Stations in mm behind a servo motor's flange face.

- Holds the shaft seal in the motor's front opening and closes the ring around it to IP65.
- Opening: 100.00 bore in an aluminium shield, open at the front and ending at station 13 against a steel bearing sleeve.
- Seal: 62 outside, 8 wide, for a 42 shaft; its front face lies at station 3.
- Shaft: 42 in diameter, 45 from station 11.4 on, turning at up to 1,500 rpm. The seal must run true to it.
- Static sealing: O-ring of 2 mm cord.
- Exposure: water jets and dust from the front, shield up to 120 °C.
- 2,000 needed each year.

The seal is much smaller than the opening, so a ring fills the difference. It is turned from tube in free-cutting steel, with the 62 mm seal seat and the outer fit cut in one chucking so that the lip runs true to the shaft. Yellow-passivated zinc protects the exposed face.

The ring is 10 mm long and fills the bore from station 3 to the sleeve at 13. The seal seat is 8 mm deep, and the remaining 2 mm form a lip with a 52 mm bore that stops the seal and clears the 45 mm part of the shaft by 3.5 mm.

The outside is 0.09 mm tight. At 120 °C the aluminium has grown away by about as much, so a plain ring would have no grip left when hot. A knurled band, made in the same turning operation, keeps hold: it is 3 mm wide, from station 4 to 7, and stands 0.1 mm proud of the outside, so that its crests still reach about 0.1 mm into the aluminium at 120 °C. The program draws the band smooth, at the height of its crests. There, ahead of the groove, it doesn't score the part of the bore that the O-ring seals on. A groove 1.5 mm deep and 2.65 mm wide takes the O-ring, which seals whether the press fit is tight or not.

CAD program (CadQuery, mm):

```python
"""Seal carrier. Its front face, at station 3, is z = 0, and z points forward: the ring runs back to z = -10, at station 13."""

import cadquery as cq

LEAD = 0.5                        # lead-in chamfers
SHRINK = 0.09
GROOVE_W = 2.65
GROOVE_DEPTH = 1.5
FRONT_BEARING = (45, 100, 25, 17.5, 8)
FRONT_SLEEVE_AT = 13
SEAL_D = 62
SEAL_W = 8
CARRIER_AT = 3
CARRIER_BORE = 52
CARRIER_GROOVE_AT = 5.3
KNURL_AT = 1                      # behind the front face
KNURL_W = 3
KNURL_H = 0.1                     # proud of the outside


def make_cup(outside, inside):
    return cq.Workplane("XZ").polyline(outside + inside[::-1]).close().revolve(360, (0, 0, 0), (0, 1, 0))


def cup(outside, bore, depth, lip, length):
    """A ring with a lip, its mouth at z = 0: the outside and the inside, each from the mouth to the lip's face."""
    a, b = outside / 2, bore / 2
    return [(a - LEAD, 0), (a, -LEAD), (a, LEAD - length), (a - LEAD, -length)], [(b + LEAD, 0), (b, -LEAD), (b, -depth), (lip / 2, -depth), (lip / 2, -length)]


CARRIER = cup(FRONT_BEARING[1] + SHRINK, SEAL_D, SEAL_W, CARRIER_BORE, FRONT_SLEEVE_AT - CARRIER_AT)
CARRIER_GROOVE = (FRONT_BEARING[1] / 2 - GROOVE_DEPTH, -CARRIER_GROOVE_AT, -CARRIER_GROOVE_AT - GROOVE_W)       # root, ends

root, a, b = CARRIER_GROOVE

# knurled band, drawn smooth over its crests
knurl = (
    cq.Workplane("XY", origin=(0, 0, -KNURL_AT - KNURL_W))
    .circle((FRONT_BEARING[1] + SHRINK) / 2 + KNURL_H)
    .circle(root)
    .extrude(KNURL_W)
)

# O-ring groove
groove = (
    cq.Workplane("XY", origin=(0, 0, b))
    .circle(FRONT_BEARING[1])
    .circle(root)
    .extrude(a - b)
)

result = make_cup(*CARRIER).union(knurl).cut(groove)
```
